The frame of a vacuum lifter is a 450 mm square ring of 50 mm square tubes, welded airtight, whose inside stores vacuum down to -72 kPa. This is the ring's upper member. It meets a side member at each corner, and air must pass freely round all four. From the member's middle, two threaded bosses of 13.8 mm diameter sit in the front face at 75 mm either way, to hold a box, and two of 23.8 mm sit in the outer face at 123 mm either way, for hoses. All are welded in. Quantity: 300 a year.

Mitred ends suit both demands on the corners. Cut at 45 degrees, the tubes meet bore to bore, so the ring is one air space without cross holes, and a single seam runs round each corner.

I take S355 square tube, 50 x 50 with a 2.5 mm wall, sawn to 450 mm over its long side. Vacuum hardly loads it: 0.072 MPa on a 45 mm wide wall bends it to about 12 MPa.

The boss holes are 14 and 24 mm, which gives each boss 0.2 mm of play for welding. Each hole goes through one wall only, as every opening has to be sealed again. They are drilled in a jig, so that the box's screws line up without fitting.

The part in CadQuery (millimetres):

```python
"""Top rail."""

import cadquery as cq

FRAME, TUBE, TUBE_WALL, TUBE_R = 450, 50, 2.5, 4
RAIL_AT = (FRAME - TUBE) / 2
END_SCREW_PITCH = 150
SCREW_BOSS_D = 14
PORT_BOSS_D = 24
TANK_PORT_X = 123


def tube_bar(length, width, radius):
    return cq.Workplane("XY").box(length, width, width).edges("|X").fillet(radius)


screw_pitch = END_SCREW_PITCH
ports = (TANK_PORT_X, -TANK_PORT_X)

tube = tube_bar(FRAME + 2, TUBE, TUBE_R).cut(
    tube_bar(FRAME + 4, TUBE - 2 * TUBE_WALL, TUBE_R - TUBE_WALL)
)

# 45 degree mitres at both ends
mitres = (
    cq.Workplane("XY")
    .polyline([
        (-RAIL_AT - TUBE, TUBE),
        (RAIL_AT + TUBE, TUBE),
        (RAIL_AT - TUBE, -TUBE),
        (-RAIL_AT + TUBE, -TUBE),
    ])
    .close()
    .extrude(TUBE, both=True)
)

screw_holes = (
    cq.Workplane("XY")
    .rarray(screw_pitch, 1, 2, 1)
    .circle(SCREW_BOSS_D / 2)
    .extrude(TUBE)
)

port_holes = (
    cq.Workplane("XZ")
    .pushPoints([(x, 0) for x in ports])
    .circle(PORT_BOSS_D / 2)
    .extrude(-TUBE)
)

result = tube.intersect(mitres).cut(screw_holes).cut(port_holes)
```
